A light inside each arm of a small drone must show from below, through a window that keeps dirt out.

1. The window is a slot with round ends, 7 x 3.6 mm, through a floor 1.1 mm thick.
2. The light is a strip 7 x 3.6 x 1.4 mm that lies flat on the back of this part and is glued to it.
3. A motor hangs 3.5 mm above the floor's inner face.
4. Nothing may stand out below the floor, and a knock from outside or a hard landing must not push or drop the part out.
5. It is fitted from inside. Each craft has four, which makes 800,000 a year.

Clear PC passes the light and takes knocks without cracking. The lens has two steps and no undercut, so it moulds in a simple two-part tool.

The lower step fills the window. It is 6.9 x 3.5 mm, 0.05 mm clear all round, and 1.1 mm deep, so it ends flush with the outside. A 0.2 mm chamfer helps it into the slot.

The upper step is a flange 1 mm wider all round and 1 mm thick. It can't pass through the slot, so the lens can't fall out, and it gives about 21 mm² for glue on the floor's inner face. Its flat back is larger than the light strip and carries it. Flange and strip together stand 2.4 mm high, which leaves 1.1 mm under the motor.

CAD program (OpenSCAD, mm):

```openscad
// Light lens. It is glued into the cover from inside.

$fn = 96;

SLIP = 0.1;
ARM_WALL = 1.1;
LENS_L = 7;
LENS_W = 3.6;
LENS_RIM = 1;
LENS_T = 1;
CHAMFER = 0.2;
eps = 0.01;

// Places children at the two end centres of a slot and hulls them
module slot(length, width) {
    hull()
        for (side = [-1, 1])
            translate([side * (length - width) / 2, 0, 0])
                children();
}

module rim() {
    length = LENS_L + 2 * LENS_RIM;
    width = LENS_W + 2 * LENS_RIM;
    slot(length, width)
        cylinder(h = LENS_T, d = width);
}

module window() {
    length = LENS_L - SLIP;
    width = LENS_W - SLIP;
    translate([0, 0, -ARM_WALL])
        slot(length, width) {
            cylinder(h = CHAMFER, r1 = width / 2 - CHAMFER, r2 = width / 2);
            translate([0, 0, CHAMFER])
                cylinder(h = ARM_WALL - CHAMFER + eps, d = width);
        }
}

union() {
    rim();
    window();
}
```
